In the motor drive that charges a breaker's spring, a wheel must take the motor's torque and pass it to a freewheel pressed into its middle, 80 mm in outside diameter and 22 mm wide. The motor's pinion has 18 teeth of module 2.5 and 20° pressure angle, is 24 mm wide and lies 122.5 mm from the wheel's axis; other moving parts come within 119 mm of that axis. The wheel carries up to 306 N m in one direction, about three turns for each of 10,000 charges, in a cabinet that gets no regular greasing, and 300 are made a year.

The centre distance fixes the count: 2 x 122.5 / 2.5 - 18 = 80 teeth. The tip diameter is 205 mm, which leaves 16 mm to the nearest moving part.

At the 100 mm pitch radius 306 N m is 3.1 kN. With a face 22 mm wide, the same as the freewheel, the flanks see about 920 MPa. A hardened surface holds that with a good reserve, even on little grease, so I take 16MnCr5, hobbed and case-hardened.

The bore is 0.04 mm under the freewheel's 80 mm, because the press fit alone carries the torque. It has to be ground after hardening, since the heat distorts it by more than that.

Eight 25 mm holes on 140 mm take 0.7 kg out of the web. They leave 17 mm of metal to the bore and 14 mm to the tooth roots.

CAD program (FreeCAD, mm):

```python
"""Reduction gear."""

from math import acos, atan2, cos, degrees, radians, sin, tan

import FreeCAD as App
import Part
from FreeCAD import Vector

TIGHT = 0.04
FREEWHEEL = (40, 80, 22)
GEAR_MODULE = 2.5
GEAR_TEETH = 80
BACKLASH, ROOT_FILLET = 0.04, 0.45  # in modules
UP = Vector(0, 0, 1)


def polar(radius, angle):
    return Vector(radius * cos(radians(angle)), radius * sin(radians(angle)), 0)


def bolt_circle(pcd, count):
    return [polar(pcd / 2, k * 360 / count) for k in range(count)]


def gear(module, teeth, width):
    """Involute teeth of 20 degrees with backlash; tooth 0 lies on +x."""
    pitch = module * teeth / 2
    base, root, tip = pitch * cos(radians(20)), pitch - 1.25 * module, pitch + module
    mouth = tip + module / 4
    fillet = ROOT_FILLET * module

    def involute(r):
        return degrees(tan(acos(base / r)) - acos(base / r))

    def flank(r, side):
        return polar(r, side * (90 / teeth + degrees(BACKLASH * module / 2 / pitch) - involute(pitch) + involute(r)))

    # One gap on +x, its root fillets tangent to the root circle and the flank arcs
    edges, feet = [], []
    for side in (-1, 1):
        circle = Part.Arc(*[flank(r, side) for r in (root, pitch, mouth)]).toShape().Curve
        c, to_root, to_flank = circle.Center, root + fillet, circle.Radius + fillet
        turn = degrees(acos((c.Length**2 + to_root**2 - to_flank**2) / (2 * c.Length * to_root)))
        centre = polar(to_root, degrees(atan2(c.y, c.x)) - side * turn)
        on_root = centre * (root / to_root)
        on_flank = c + (centre - c) * (circle.Radius / to_flank)
        middle = centre + (on_root + on_flank - centre * 2).normalize() * fillet
        edges.append(Part.Arc(on_root, middle, on_flank).toShape())
        edges.append(Part.Arc(on_flank, flank(pitch, side), flank(mouth, side)).toShape())
        feet.append(on_root)
    edges.append(Part.Arc(feet[0], Vector(root, 0, 0), feet[1]).toShape())
    edges.append(Part.LineSegment(flank(mouth, -1), flank(mouth, 1)).toShape())
    gap = Part.Face(Part.Wire(Part.sortEdges(edges)[0])).extrude(UP * width)

    gaps = [gap.rotated(Vector(), UP, k * 360 / teeth) for k in range(teeth)]
    return Part.makeCylinder(tip, width).cut(gaps).rotated(Vector(), UP, 180 / teeth)


GEAR_HOLE, GEAR_HOLES = 25, bolt_circle(140, 8)

bore = Part.makeCylinder((FREEWHEEL[1] - TIGHT) / 2, FREEWHEEL[2])
holes = [Part.makeCylinder(GEAR_HOLE / 2, FREEWHEEL[2], place) for place in GEAR_HOLES]

result = gear(GEAR_MODULE, GEAR_TEETH, FREEWHEEL[2]).cut([bore] + holes)
Part.show(result)
```
